A crystal growth furnace carries its crucible on a rod that passes down through the chamber's floor. This part seals the rod there. Heights are measured down from the floor's underside.

- Rod: 25 mm, ground, sliding 100 mm. Two bars guide it elsewhere; its axis may lie 1 mm off the floor's.
- Seals: three lip seals 25 x 40 x 7 mm, held by a cap with four M5 screws on a 58 mm circle.
- Floor: 40 mm hole, four M8 threads on a 100 mm circle.
- Cooling: heat comes down the rod. A stainless water jacket, 70 mm bore, encloses the part from 12 to 84 mm; its nipples sit at 22 and 36 mm, 30° apart.
- Room: a lifting box rises to 98 mm, and the cap takes 8 mm.
- Pressure: vacuum of 1.3e-5 mbar, then argon up to 20 kPa over the atmosphere.
- Quantity: 20 a year.

The rod already has its guides, so this housing must seal it without steering it. It has no bush: a 27 mm bore leaves 1 mm round the rod. The flange has 10 mm holes for M8 screws, so the housing shifts 1 mm each way and is centred on the rod before tightening.

It is turned from 304 bar, which suits vacuum and can be welded to the jacket. A pocket 40 mm wide and 21 mm deep takes the three seals.

Two grooves, 7 mm deep, carry water under the jacket. The rib between them is cut back only opposite the nipples, so water must go round the barrel and back instead of crossing straight over. The second groove ends 7 mm short of the seals.

In the face, a groove 3 mm deep squeezes a 4 mm O-ring by 25%. Argon pushes the housing off with at most 0.02 MPa x 2,830 mm² = 57 N.

The part in build123d (millimetres):

```python
"""Lower seal housing, drawn upside down: z runs down from the floor's underside. It has neither bush nor spigot: the lift's two bars alone guide the crucible rod, and the housing is centred on that before its screws are tightened."""

from math import cos, radians, sin, tan
from build123d import *

RIGHT = Vector(1, 0, 0)
UP = Vector(0, 0, 1)
DOWN = -UP
ORIGIN = (0, 0, 0)


def polar(r, angle):
    return r * cos(radians(angle)), r * sin(radians(angle))


def bolt_circle(d, count, start=0.0):
    return [polar(d / 2, start + 360 * k / count) for k in range(count)]


def about(middle, half):
    return middle - half, middle + half


def level(points, z):
    return [(x, y, z) for x, y in points]


PITCH = {3: 0.5, 4: 0.7, 5: 0.8, 6: 1, 8: 1.25, 10: 1.5, 12: 1.75, 16: 2, 20: 2.5}
WELD_GAP = 0.2
DRILL_POINT = tan(radians(20))
CORD = 4
GROOVE_W = 5.4
GROOVE_DEEP = 3
ROD_D = 25
LOWER_SEAL_H = 84
LIP_D = 40
LIP_T = 7
LIPS = 3
SEAL_FLOAT = 1
BARREL_D, BARREL_L, BARREL_WALL = 76, 72, 3
BARREL_GROOVES = ((4, 15), (18, 44))
BARREL_FLAT = 29
CAP_SCREWS, LOWER_SEAL_SCREWS, LOWER_CORD_D = bolt_circle(58, 4, 45), bolt_circle(100, 4, 45), 60
STANDING = (Align.CENTER, Align.CENTER, Align.MIN)
CUT = Mode.SUBTRACT


def on(point, along=UP, across=None):
    """A place whose z points along, and whose x points across."""
    along = Vector(along).normalized()
    return Location(Plane(point, x_dir=across or (UP.cross(along) if abs(along.Z) < 0.999 else RIGHT), z_dir=along))


def block(xs, ys, zs, r=0.0, mode=Mode.ADD):
    """A box between the given limits, its upright edges rounded by r."""
    with BuildSketch(Plane.XY.offset(zs[0])) as plan:
        with Locations((sum(xs) / 2, sum(ys) / 2)):
            Rectangle(abs(xs[1] - xs[0]), abs(ys[1] - ys[0]))
        if r:
            fillet(plan.vertices(), r)
    extrude(plan.sketch, zs[1] - zs[0], dir=UP, mode=mode)


def boss(d, length, points=(ORIGIN,), along=UP, mode=Mode.ADD):
    with Locations(*[on(p, along) for p in points]):
        Cylinder(d / 2, length, align=STANDING, mode=mode)


def drill(d, depth, points=(ORIGIN,), along=UP):
    boss(d, depth, points, along, CUT)


def blind(d, depth, points=(ORIGIN,), along=UP):
    """A hole that ends in the drill's point."""
    drill(d, depth, points, along)
    with Locations(*[on(p, along) * Pos(0, 0, depth) for p in points]):
        Cone(d / 2, 0, DRILL_POINT * d / 2, align=STANDING, mode=CUT)


def thread_of(size):
    """Diameter and pitch; a plain number is a coarse metric thread."""
    return size if isinstance(size, tuple) else (size, PITCH[size])


def core_of(size):
    d, pitch = thread_of(size)
    return round(d - pitch + 0.01, 1) if d < 14 else round(2 * (d - pitch)) / 2


def tap_hole(size, depth, points=(ORIGIN,), along=UP, drilled=None):
    """A blind tapped hole; its core runs three pitches further, or as far as drilled."""
    d, pitch = thread_of(size)
    blind(core_of(size), drilled or depth + 3 * pitch, points, along)
    drill(d, depth, points, along)


def spin(profile, place=Location(), mode=Mode.ADD, arc=360):
    """Revolves (radius, height) points about the z of place."""
    with BuildSketch(Plane(place * Location(Plane.XZ))) as half:
        Polygon(*profile, align=None)
    revolve(half.sketch, Axis.Z.located(place), arc, mode=mode)


def steps(start, *lands):
    """The profile of a solid shaft from start through (diameter, end) lands."""
    profile = [(0, start)]
    for d, end in lands:
        profile += [(d / 2, profile[-1][1]), (d / 2, end)]
    return profile + [(0, profile[-1][1])]


def round_groove(d, zs, cord=CORD, width=GROOVE_W):
    """For a ring of mean diameter d, which lies on the inner wall."""
    inner = (d - cord) / 2
    outer = inner + width
    spin([(inner, zs[0]), (outer, zs[0]), (outer, zs[1]), (inner, zs[1])], mode=CUT)


def seal_barrel(top):
    """The inner lip seal opens to the argon, the two outer ones to the air. Water runs round the groove farther from the floor to the side opposite the nipples, over the flat on the rib, and back round the groove next to the floor."""
    r, foot = (BARREL_D - WELD_GAP) / 2 - BARREL_WALL, top - BARREL_L
    boss(2 * r, BARREL_L, [(0, 0, foot)])
    for low, high in BARREL_GROOVES:
        spin([(r - 7, foot + low), (r, foot + low), (r, foot + high), (r - 7, foot + high)], mode=CUT)
    block(about(0, r), (-r, -BARREL_FLAT), (foot + BARREL_GROOVES[0][1], foot + BARREL_GROOVES[1][0]), mode=CUT)
    spin(steps(-10, (ROD_D + 2, top - LIPS * LIP_T), (LIP_D, top - 1))[:-1] + [(LIP_D / 2 + 0.4, top), (0, top)], mode=CUT)
    tap_hole(5, 12, level(CAP_SCREWS, top), DOWN)


with BuildPart() as housing:
    boss(120, LOWER_SEAL_H - BARREL_L)
    seal_barrel(LOWER_SEAL_H)
    round_groove(LOWER_CORD_D, (0, GROOVE_DEEP))
    drill(8 + 2 * SEAL_FLOAT, 12, level(LOWER_SEAL_SCREWS, 0))

result = housing.part
```
